A rotary tiller hangs on two steel hitch plates, one at each of its two folded side cases, and each case needs an inward anchor for one M8 bolt. The bolt's axis is 46 mm inward from the case's flat back, a 3 mm steel sheet, and the anchor's face must lie flush with the case's adjoining wall, which the back joins in a bend of 6 mm outer radius, so that both meet the 9.5 mm hitch plate in one plane; the bolt enters from the plate's far side, where alone a spanner has room. When a stone stops the rotor this bolt can see 1.8 kN along its axis; the part lives in thrown soil, and four are made a year.

A spanner reaches only the bolt's head, so the anchor carries the thread itself. It is a flat tab with a rib, both of S235, which welds readily to the case's steel and is painted with it.

The tab itself bears the bolt's pull at the case even without its rib. The bolt pulls with 1.8 kN at 46 mm, so the root carries 83 N m. A section 30 mm wide and 9.53 mm thick has 454 mm³, which gives about 180 N/mm² against a yield of 235. With 6.35 mm plate it would be about 410 N/mm², and only the rib would keep the tab from bending.

The case is the weak side of this joint. With a plain tab, even if the case's back and the adjoining wall shared the 83 N m, each over a width of 60 mm, their 3.04 mm sheet would have only 185 mm³ in all, which gives about 450 N/mm² against the 355 of the case's S355. So the tab has a rib of 4.76 mm plate, 30 mm high and 35 mm long, upright on the face away from the hitch plate, running from the case's back toward the bolt and welded to back and tab. It stands along the tab's edge toward the case's nearer end, so the ribs of the two cases are mirrored: a 4.76 mm end plate, 30 mm deep, is welded into the case only 2 mm past that edge. The moment then spreads over 40 mm of the back's height instead of 9.5, and the pull on the sheet falls to about a quarter, 2.1 kN, which passes straight into the end plate, as the fillet on the rib's outer side bridges those 2 mm. Even all 83 N m give that plate, with its 714 mm³, only about 116 N/mm² against a yield of 235. Along the tab's middle the rib would pull on bare sheet, 40 mm up a back 102 mm high, and could load a 60 mm width of it to about 550 N/mm².

The M8 thread sets the tab's 9.53 mm, which gives it more than one diameter of grip; 6.35 mm would give only 0.8. The tab runs 15 mm past the bolt's axis and has 6 mm corners at its free end. The end at the case stays square for the weld. Only 3.5 mm of its thickness meets the flat back; next to the hitch plate the case's bend leaves a groove, which the weld must fill and which is then ground flush, so that the plate seats. Tab and rib are two laser cuts and one tapped hole, the same for both cases; only the edge that the rib is welded along differs, and HAND in the program picks it.

CAD program (FreeCAD, mm):

```python
"""Hitch lug. Origin on the bolt's axis, in the face that meets the hitch plate; x toward the case's back."""

import FreeCAD as App
import Part
from FreeCAD import Vector

PLATE, THICK = 4.76, 9.53
HITCH_BOLTS = (219, 285)
CASE_X = 265
RIB_L, RIB_H = 35, 30
HAND = 1  # 1 where the case's nearer end lies toward -y, -1 for the other case

# welded to the back of a side case
back = CASE_X - HITCH_BOLTS[0]
lug = Part.makeBox(back + 15, 30, THICK, Vector(-15, -15, 0))
corners = [e for e in lug.Edges
           if abs(e.CenterOfMass.x + 15) < 1e-3 and abs(e.CenterOfMass.z - THICK / 2) < 1e-3]
lug = lug.makeFillet(6, corners)

rib_y = min(HAND * -15, HAND * (PLATE - 15))
rib = Part.makeBox(RIB_L, PLATE, RIB_H, Vector(back - RIB_L, rib_y, THICK))  # the rib, beside the case's end plate
lug = lug.fuse(rib).removeSplitter()

lug = lug.cut(Part.makeCylinder(8 / 2, THICK))

result = lug
Part.show(result)
```
